- Ends one feeder cable in a 225 A panelboard: 4/0 copper here, 6 AWG to 300 kcmil (16 mm bare) elsewhere. Three phases and the neutral use it; 48,000 a year.
- Datum: an M6 stud on a flat conductor. Its conical washer is 22 mm across. The cable comes from below.
- A 5 mm pin stands 2.5 mm proud of the conductor, 7 mm right of the stud and 12 below, to stop rotation.
- Room: 12.9 mm to either side of the stud; 12.8 above it, where the neutral's conductor folds up.
- At least 178 mm of bending space is wanted below the cable's entry. The cabinet's floor is 257.5 mm below the phase studs and 218 below the neutral's.
- In a fault, neighbouring phases repel with 1,100 N per metre.
- Enclosed, warm, dusty air.

The lug is an L: a tang under the stud's washer and a block around the cable. This section is extruded in 6061-T6, sawn into slices, faced to 25.4 mm wide, bored, tapped and tinned for copper cable.

- **Tang:** 25.4 × 6.35 mm, reduced to 146 mm² at the pin's hole: 225 / 146 = 1.5 A/mm². It ends 12.5 mm above the stud, and the block starts 14.5 below, so the 22 mm washer seats fully.
- **Bore:** 17 mm for the 16 mm conductor, with 4.2 mm side walls.
- **Screw:** an 11/16-16 thread, 17.46 mm, spans the bore, so a small cable can't slip beside it.
- **Pin hole:** a fault pushes 1.1 N/mm × 52 mm = 57 N sideways, centred 13.5 mm from the stud. The pin resists that 0.8 N m, and the twist of tightening.

The entry is 39.5 mm below the stud. That leaves 218 mm for phase cables and 178.5 for the neutral, which sets the block's length of 25 mm: one of 28 mm would leave the neutral 175.5 mm, 2.5 mm short. At 25 mm, 3.8 mm of metal stays at either end of the screw's thread.

CAD program (FreeCAD, mm):

```python
"""Main lug. For one cable of 6 AWG to 300 kcmil; the feeder of this cabinet is 4/0 copper. The screw's point reaches to within 2.5 of the bore's floor.
Its tang is a lug M6, with the origin under the hole, Y up the cabinet and Z away from the conductor; a pin in its sole keeps it from turning."""

import FreeCAD as App
import Part
from FreeCAD import Vector
from math import radians, tan

TAPPING_CLEAR = 5.2
DRILL_POINT = 118
LUG_WIDTH, LUG_HEIGHT, LUG_TANG = 25.4, 28.6, 6.35
LUG_HEEL, LUG_FACE, LUG_MOUTH, LUG_CORNER = 12.5, -14.5, -39.5, 1
LUG_HOLE, LUG_BORE, LUG_BORE_HEIGHT, LUG_DRILL, LUG_DEEP = 6.4, 17, 15, 15.9, 18.5
LUG_SCREW_D = 17.46
LUG_PIN_DEEP = 3
LUG_PIN_X = 7
LUG_PIN_Y = -12
LUG_SCREW_Y = (LUG_FACE + LUG_MOUTH) / 2


def lug_section(heel, face, mouth, tang, height):
    points = [(heel, 0), (heel, tang), (face, tang), (face, height), (mouth, height), (mouth, 0)]
    corners = [Vector(-LUG_WIDTH / 2, y, z) for y, z in points]
    return Part.Face(Part.makePolygon(corners + corners[:1]))


LUG_SECTION = (LUG_HEEL, LUG_FACE, LUG_MOUTH, LUG_TANG, LUG_HEIGHT)

tip = LUG_DRILL / 2 / tan(radians(DRILL_POINT / 2))

part = lug_section(*LUG_SECTION).extrude(Vector(LUG_WIDTH, 0, 0))
part = part.makeFillet(LUG_CORNER, [e for e in part.Edges if e.BoundBox.XLength > LUG_WIDTH / 2])

part = part.cut(Part.makeCylinder(LUG_HOLE / 2, LUG_TANG + 2, Vector(0, 0, -1)))
part = part.cut(Part.makeCylinder(LUG_BORE / 2, LUG_HEEL - LUG_MOUTH + 2,
                                  Vector(0, LUG_MOUTH - 1, LUG_BORE_HEIGHT), Vector(0, 1, 0)))
part = part.cut(Part.makeCylinder(LUG_SCREW_D / 2, LUG_DEEP + 1, Vector(0, LUG_SCREW_Y, LUG_HEIGHT - LUG_DEEP)))
# The tap drill's point dimples the bore's floor
part = part.cut(Part.makeCone(0, LUG_DRILL / 2, tip, Vector(0, LUG_SCREW_Y, LUG_HEIGHT - LUG_DEEP - tip)))
part = part.cut(Part.makeCylinder(TAPPING_CLEAR / 2, LUG_PIN_DEEP + 1, Vector(LUG_PIN_X, LUG_PIN_Y, -1)))

result = part.removeSplitter()
Part.show(result)
```
